- A fixed pin on which two gears of a servo turn independently, one above the other.
- Datum: the deck's top face; z up.
- Held in two brass bushes. The lower one runs from z = -1.45 to 0.15, and the upper one from z = 10.65 to a closed seat at z = 13.45. Both are reamed to suit the pin.
- Lower gear: z = 0.2 to 3.2, up to 6,740 rpm. Its teeth have a root diameter of 3.48 mm.
- Upper gear: z = 3.45 to 10.6, up to 532 rpm, root diameter 4.15 mm.
- The gears' bores are also made to suit.
- Load at stall: about 500 N sideways from the upper gear, centred at z = 6.7.
- Play in each fit has to stay near 0.01 mm, as it shows at the steering horn.
- Greased; the cover is lowered over the pin's upper end.
- 3,000 a year.

Bending sets the diameter. Between the bush faces, 10.5 mm apart, 500 N at z = 6.7 gives 188 N x 6.55 mm = 1.23 N·m. On a 2.49 mm pin that is about 810 MPa as a point load, and less when spread along the gear. Hardened 100Cr6 bears it and gives the gears a hard track.

A pin for 2 mm bores would see twice the stress. One for 3 mm bores would leave only 0.24 mm of steel under the lower gear's teeth, against 0.49 mm here.

The pin is a plain cylinder, cut from bar, hardened and ground to 0.01 mm under the 2.5 mm seats and bores, so the same size serves all four fits. It is 14.75 mm long. It stands on the bottom of the lower seat and stops 0.15 mm short of the upper one, so the cover never clamps it. Chamfers of 0.2 mm guide it into the bushes and gears.

The part in CadQuery (millimetres):

```python
"""Middle pin. It is built with its lower end at z = 0, which is 1.45 below the deck's top face."""

import cadquery as cq

PINION_1_FACE = 3
PINION_3_FACE = 7.15
END_PLAY = 0.05
DECK = 23.5
MID_BORE = 2.5
PIN_PLAY = 0.01
PIN_CHAMFER = 0.2
PIN_FLOAT = 0.15
BUSH_PROUD = 0.15
DECK_BUSH_L = 1.6
COVER_BUSH_L = 2.8
DECK_SEAT, COVER_SEAT = DECK_BUSH_L - BUSH_PROUD, COVER_BUSH_L - BUSH_PROUD
WASHER_T = 0.2
GEAR_1_Z = DECK + BUSH_PROUD + END_PLAY
GEAR_3_Z = GEAR_1_Z + PINION_1_FACE + WASHER_T + END_PLAY
GEARS_TOP = GEAR_3_Z + PINION_3_FACE
HIGH_CEILING = GEARS_TOP + END_PLAY + BUSH_PROUD
PINS_TOP = HIGH_CEILING + COVER_SEAT - PIN_FLOAT
MID_PIN_Z = DECK - DECK_SEAT
MID_PIN_L = PINS_TOP - MID_PIN_Z
d = MID_BORE - PIN_PLAY
length = MID_PIN_L
lead = PIN_CHAMFER

result = (
    cq.Workplane("XY")
    .circle(d / 2)
    .extrude(length)
    .edges("%CIRCLE")
    .chamfer(lead)
)
```
